An inductive sensor at each end of a robot's arm detects the trolley just before it reaches its buffers. This piece holds one sensor.

- The arm's outer face is a 5 mm steel plate whose lower edge is the datum.
- The sensor's axis must be 28 mm below that edge, square to the plate.
- The sensor is M12 x 1, held by a thin nut on each side, 17 mm across flats. Its face is set 3 mm from the trolley, which passes 8 mm inside the plate's outer face.
- The position must not shift with vibration or a tug on the lead.
- 120 a year, in board dust.

The sensor hangs below the arm's edge, so a flat strip on the plate's outer face reaches it without a bend. The strip is 30 x 80 x 3 mm. Its hole is 15 mm from the lower end, and the upper 37 mm overlap the arm, where it is welded. A weld can't creep out of adjustment, and the sensor's own thread sets the gap.

The hole is 12.5 mm for the M12 body. The width leaves metal all round the nuts, which are about 20 mm over their corners. With the axis 28 mm below the arm's edge, the inner nut also stays clear of that edge.

The load is only the sensor and its lead, so 3 mm S235 is stiff enough. It is laser-cut with 4 mm corner radii and painted with the arm.

The model, in build123d:

```python
"""Sensor tab. The origin is on the sensor's axis, in the face that lies on the arm; y points up, and the arm's lower edge is at y = 28."""

from build123d import *

CUT = Mode.SUBTRACT
SENSOR_T = 3
SENSOR_D = 12
SENSOR_TAB = (30, 80, 15)


def rect(x0, x1, y0, y1, r=0, mode=Mode.ADD):
    with Locations(((x0 + x1) / 2, (y0 + y1) / 2)):
        if r:
            RectangleRounded(abs(x1 - x0), abs(y1 - y0), r, mode=mode)
        else:
            Rectangle(abs(x1 - x0), abs(y1 - y0), mode=mode)


def disc(d, *spots, mode=Mode.ADD):
    with Locations(*spots or [(0, 0)]):
        Circle(d / 2, mode=mode)


width, height, edge = SENSOR_TAB
with BuildPart() as p:
    with BuildSketch():
        rect(-width / 2, width / 2, -edge, height - edge, 4)
        disc(SENSOR_D + 0.5, mode=CUT)
    extrude(amount=SENSOR_T)

result = p.part
```
